Design the upper shelf of a 1 kg camera robot. It carries the camera head and the control board, about 2.5 N in all.

The datum is on the robot's centreline, with x across and y to the rear. Two uprights hold the shelf from below. Each has a tab 3 mm thick and 41 mm long that passes up through the shelf at x ±53, from y -53 to -12, with shoulders beneath, and is glued in.

All screws are M3:
- Head stand: (±47, -76), (-29.9, -50.5) and (36.1, -50.5). Its feet reach forward to y -83.
- Control board: x -20 and 40, at y -38 and 16.

A cable tie 2.5 mm wide passes down at (-7, 33) and (27, 33), round a plug on top. The shop's panel stock is 200 x 300 mm. Indoor use, one needed a year.

Every interface lies in one plane, so this is a flat panel: 3 mm plywood, routed.

It is 128 mm wide, which leaves 9 mm of wood outside each upright's slot. The front edge at y -89 is 6 mm ahead of the head stand's feet. Behind the slots the outline narrows from 128 to 54 mm at y 42, because only the board's rear screws and the tied plug need support there.

The slots are 0.3 mm larger than the tabs each way, since plywood varies in thickness. Small round reliefs let the tabs' square corners in.

Taking 2.5 N at the middle of the 106 mm span, the moment is 66 N mm. Counting only a strip as wide as the 41 mm tabs, the stress is about 1 MPa. Ten 3.4 mm holes serve the screws and the tie.

The model, in FreeCAD:

```python
"""Upper deck."""

import math

import FreeCAD as App
import Part
from FreeCAD import Vector

SIDES = (-1, 1)  # right, left
PLY = 3
SHEET = 1.5
M3_HOLE = 3.4
CUTTER_R = 1  # the router's, left in inside corners
PANEL_R = 3
MORTISE_PLAY = 0.3  # plywood strays 0.2 in thickness
SERVO_OFFSET = 10.1  # from the middle of the servo that turns the head to its output
BRACKET_DROP = 15  # from the back of that servo's bracket, in the head stand, to the servo's middle
UPRIGHT_X = 53
TAB_Y = (-53, -12)
UPPER_X, UPPER_FRONT, UPPER_KNEE = 64, -89, -6
UPPER_REAR_X, UPPER_REAR = 27, 42
CORNER_X = 47
CORNER_BOLT = 12
REAR_CORNER_PITCH = 66  # between the head stand's two rear screws, centred on PAN_MID_X
PAN_X = -7
PAN_Y = -79
STRAP_Y = PAN_Y + BRACKET_DROP
PAN_MID_X = PAN_X + SERVO_OFFSET
BOARD_AT = (10, -11)
BOARD_BOLTS = [(x, y) for x in (-30, 30) for y in (-27, 27)]
HOOD_W = 32
TIE_T = 1
TIE_Y = 33
CORNERS = [(s * CORNER_X, STRAP_Y, -1) for s in SIDES] + [(PAN_MID_X + s * REAR_CORNER_PITCH / 2, STRAP_Y + SHEET, 1) for s in SIDES]  # x, y, the way that the foot points
CORNER_BOLTS = [(x, y + way * CORNER_BOLT) for x, y, way in CORNERS]
BOARD_DECK_BOLTS = [(BOARD_AT[0] + x, BOARD_AT[1] + y) for x, y in BOARD_BOLTS]
TIE_HOLES = [(BOARD_AT[0] + s * (HOOD_W / 2 + TIE_T), TIE_Y) for s in SIDES]
UPPER_HOLES = CORNER_BOLTS + BOARD_DECK_BOLTS + TIE_HOLES
UPPER_MORTISES = [(s * UPRIGHT_X, sum(TAB_Y) / 2, TAB_Y[1] - TAB_Y[0]) for s in SIDES]
DOGBONE = 0.65  # from a mortise's sides to the centre of its corner relief


def joined(arcs):
    """A face bounded by (start, middle, end) arcs and the straight lines between them."""
    edges = []
    for i, (start, middle, end) in enumerate(arcs):
        edges.append(Part.LineSegment(arcs[i - 1][2], start).toShape())
        edges.append(Part.Arc(start, middle, end).toShape())
    return Part.Face(Part.Wire(edges))


def rounded(corners):
    """An outline through (x, y, radius) corners."""
    points = [Vector(x, y, 0) for x, y, r in corners]
    arcs = []
    for i, (x, y, r) in enumerate(corners):
        corner = points[i]
        back = (points[i - 1] - corner).normalize()
        ahead = (points[(i + 1) % len(points)] - corner).normalize()
        half_angle = back.getAngle(ahead) / 2
        setback = r / math.tan(half_angle)
        inward = (back + ahead).normalize()
        middle = corner + inward * (r / math.sin(half_angle) - r)
        arcs.append((corner + back * setback, middle, corner + ahead * setback))
    return joined(arcs)


def symmetric(half):
    return rounded([*half, *[(-x, y, r) for x, y, r in reversed(half)]])


def mortises(places):
    """Slots for the uprights, with reliefs for their square corners."""
    slots = []
    reach = math.sqrt(CUTTER_R**2 - DOGBONE**2)
    diagonal = CUTTER_R / math.sqrt(2)
    for x, y, length in places:
        half_w = (PLY + MORTISE_PLAY) / 2
        half_l = (length + MORTISE_PLAY) / 2
        arcs = []
        for sx, sy in ((1, 1), (-1, 1), (-1, -1), (1, -1)):
            cx, cy = half_w - DOGBONE, half_l - DOGBONE
            arc = [
                Vector(x + sx * half_w, y + sy * (cy - reach), 0),
                Vector(x + sx * (cx + diagonal), y + sy * (cy + diagonal), 0),
                Vector(x + sx * (cx - reach), y + sy * half_l, 0),
            ]
            arcs.append(arc if sx == sy else arc[::-1])
        slots.append(joined(arcs).extrude(Vector(0, 0, PLY)))
    return slots


def drilled(points, d):
    return [Part.makeCylinder(d / 2, PLY, Vector(x, y, 0)) for x, y in points]


deck = symmetric([(UPPER_X, UPPER_FRONT, PANEL_R), (UPPER_X, UPPER_KNEE, 2 * PANEL_R), (UPPER_REAR_X, UPPER_REAR, 2 * PANEL_R)]).extrude(Vector(0, 0, PLY))
deck = deck.cut(mortises(UPPER_MORTISES))
deck = deck.cut(drilled(UPPER_HOLES, M3_HOLE))

result = deck
Part.show(result)
```
